This part closes the top of a hollow post on a welding robot's wrist, where a small motor stands, and keeps spatter off the motor's encoder. Seen from above, with the motor's axis as datum, the post is 47.6 mm square. A rib 18 mm wide adds 4.5 mm in front, and an ear runs back to 57.7 mm, from 23.8 mm on one side to 6.1 on the other. M3 threads lie at (24.5, 0), (−53.2, −18.8) and (−53.2, 1.1) mm. A sponge gasket of 1.5 mm on the rim is squeezed to 1 mm and pushes back with about 30 N in all. The encoder ends 1 mm below the rim. The post swings close to work and conduit, so the lid shouldn't overhang it. The yearly need is 400.

Three screws have to squeeze a gasket round the whole rim, with 78 mm between the front one and the rear pair, so stiffness sets the thickness. As a strip 48 mm wide under 30 N, a 2 mm aluminium lid bows by about 0.08 mm, little against the gasket's 0.5 mm of squeeze. At 1 mm it would bow by about 0.3 mm, even though the sponge's push fades as the lid yields, and leave the middle only about a third of its squeeze.

I cut it by laser from 5052-H32 and paint it. Aluminium keeps weight off the end of the arm.

The outline is the post's own, with rib and ear, so nothing overhangs to catch a conduit. Apart from the rib's, its outer corners are rounded by 3 to 14 mm. The underside is plain and flat, since the encoder is so near. Three 3.4 mm holes take the screws. Nothing solid stops the lid at 1 mm of gasket, and there the sponge loads each screw with only about 10 N, too little to keep it from shaking loose on a moving wrist. So I fit the screws with low-strength thread lock, fresh each time the lid comes off; a 2 mm key still undoes them. With the lid resting on the slack sponge and all three heads just touching it, each screw gets one full turn, in small steps by rotation: its 0.5 mm pitch takes the gap from 1.5 mm to 1 mm.

The part in FreeCAD (millimetres):

```python
"""Post lid. The motor's axis stands at POD, not at the origin; the underside lies on z = 0."""

import math
import FreeCAD as App
import Part
from FreeCAD import Vector

CLEARANCE = {3: 3.4, 4: 4.5, 5: 5.5, 6: 6.6, 8: 9, 10: 11, 12: 13.5}
UP = Vector(0, 0, 1)


def polar(r, angle):
    return r * math.cos(math.radians(angle)), r * math.sin(math.radians(angle))


def outline(points):
    """A face through corners (u, v) or (u, v, radius)."""
    corners = [Vector(p[0], p[1], 0) for p in points]
    stops = []
    for i, (u, v, *radius) in enumerate(points):
        corner = corners[i]
        if not radius:
            stops.append([corner])
            continue
        r = radius[0]
        back = (corners[i - 1] - corner).normalize()
        ahead = (corners[(i + 1) % len(corners)] - corner).normalize()
        half = back.getAngle(ahead) / 2
        reach = r / math.tan(half)
        middle = corner + (back + ahead).normalize() * (r / math.sin(half) - r)
        stops.append([corner + back * reach, middle, corner + ahead * reach])

    edges = []
    for i, stop in enumerate(stops):
        edges.append(Part.LineSegment(stops[i - 1][-1], stop[0]).toShape())
        if len(stop) == 3:
            edges.append(Part.Arc(*stop).toShape())
    return Part.Face(Part.Wire(edges))


MODULE = 1
GEAR_TEETH = 72
PINION_TEETH = 24
POD_ANGLE = -42
POD = polar(MODULE * (GEAR_TEETH + PINION_TEETH) / 2, POD_ANGLE)
POST = 23.8
POST_LID_T = 2
POST_RIB = (9, 4.5)                                               # up the post's front: half its width, and its height
EAR_Y = (POD[1] - POST, -26)
EAR_BACK = -22
POST_TAPS = [(EAR_BACK + 4.5, y) for y in (EAR_Y[0] + 5, EAR_Y[1] - 5)] + [(POD[0] + POST + 0.7, POD[1])]


def post_outline():
    x0, x1, y0, y1 = POD[0] - POST, POD[0] + POST, POD[1] - POST, POD[1] + POST
    half, high = POST_RIB
    rib = [(x1, POD[1] - half, 1), (x1 + high, POD[1] - half + 2, 2), (x1 + high, POD[1] + half - 2, 2), (x1, POD[1] + half, 1)]
    return outline([(EAR_BACK, y0, 3), (x1, y0, 10), *rib, (x1, y1, 8), (x0, y1, 14), (x0, EAR_Y[1]), (EAR_BACK, EAR_Y[1], 3)])


thickness = POST_LID_T
d = CLEARANCE[3]                         # the M3 screws have thread lock: the sponge alone doesn't hold them

part = post_outline().extrude(UP * thickness)
holes = [Part.makeCylinder(d / 2, thickness + 2, Vector(x, y, -1)) for x, y in POST_TAPS]

result = part.cut(holes)
Part.show(result)
```
